Please design a holder for the right-hand limit switch of a gantry carriage.

The switch is an M8 × 45 inductive type with 2 mm range and two nuts, 13 mm across flats. It points down at a 5 mm thick flag on top of the beam and must sit 1.2 mm above it. Datum is the back of the vertical carriage plate, which is aluminium, 20 mm thick and may be tapped. The flag's track runs 115 mm behind it. Between 6 and 26 mm behind the plate, a guide rail stands 10 mm above the beam's top, and the holder passes over it. To the right, a roller housing begins 20 mm from the switch's axis. Its oil fitting, 9 mm across, stands out 14 mm to the left, centred 10 mm behind the plate and 40 mm above the beam's top.

The carriage accelerates at 3 m/s² and the switch weighs 14 g, so load is small, but the gap must not flutter. Coolant mist. One per machine, 60 a year.

A small load on a long arm calls for a bent sheet angle: S235, 3.04 mm thick, laser-cut with one bend, then zinc-plated against the mist.

The arm reaches 128 mm from the plate. Its 8.5 mm hole lies at 115 mm, over the flag's track, with enough sheet beyond it for the 13 mm nut. The two nuts clamp the arm between them and set the 1.2 mm gap, so the bend needs no fine tolerance.

The width is 36 mm, which keeps the edge 2 mm from the roller housing. The 46 mm leg stands up against the plate, away from the rail. Two 5.5 mm holes, 20 mm apart and 36 mm above the arm's underside, take M5 screws. That underside lies 22 mm above the beam's top, 12 mm clear of the rail, so the plate is tapped 58 mm above the beam's top. The oil fitting stays 2.5 mm clear of the leg, below the screws.

As a cantilever the arm has a stiffness of about 35 N/mm (3EI/L³, I = 84 mm⁴). With switch and nuts its natural frequency is above 100 Hz, so the carriage's ramps hardly move it.

The part in CadQuery (millimetres):

```python
"""Switch bracket."""

import cadquery as cq


def grid(xs, ys):
    return [(x, y) for x in xs for y in ys]


def both(size, about=0):
    return (about - size, about + size)


def bend_radius(t):
    return t if t < 4 else 1.5 * t


def heel_radius(t):
    return bend_radius(t) + t


T3 = 3.04
CLEAR = {4: 4.5, 5: 5.5, 6: 6.6, 8: 9, 12: 13.5, 16: 17.5}
SWITCH_HOLE = 8.5
X_TRACK = 115
SHELF_W, SHELF_D, SHELF_H = 36, 128, 46
SHELF_SCREWS = grid(both(10), [36])


def angle_section(leg_x, leg_y, t, plane):
    """Sheet bent square; the heel lies at the origin."""
    heel = heel_radius(t)
    return (
        cq.Workplane(plane)
        .moveTo(heel, 0)
        .lineTo(leg_x, 0)
        .lineTo(leg_x, t)
        .lineTo(heel, t)
        .tangentArcPoint((t, heel), relative=False)
        .lineTo(t, leg_y)
        .lineTo(0, leg_y)
        .lineTo(0, heel)
        .tangentArcPoint((heel, 0), relative=False)
        .close()
    )


result = (
    angle_section(SHELF_D, SHELF_H, T3, "YZ")
    .extrude(SHELF_W / 2, both=True)
    .copyWorkplane(cq.Workplane("XY", origin=(0, 0, T3)))
    .pushPoints([(0, X_TRACK)])
    .hole(SWITCH_HOLE, T3)
    .copyWorkplane(cq.Workplane("XZ"))
    .pushPoints(SHELF_SCREWS)
    .hole(CLEAR[5], T3)
)
```
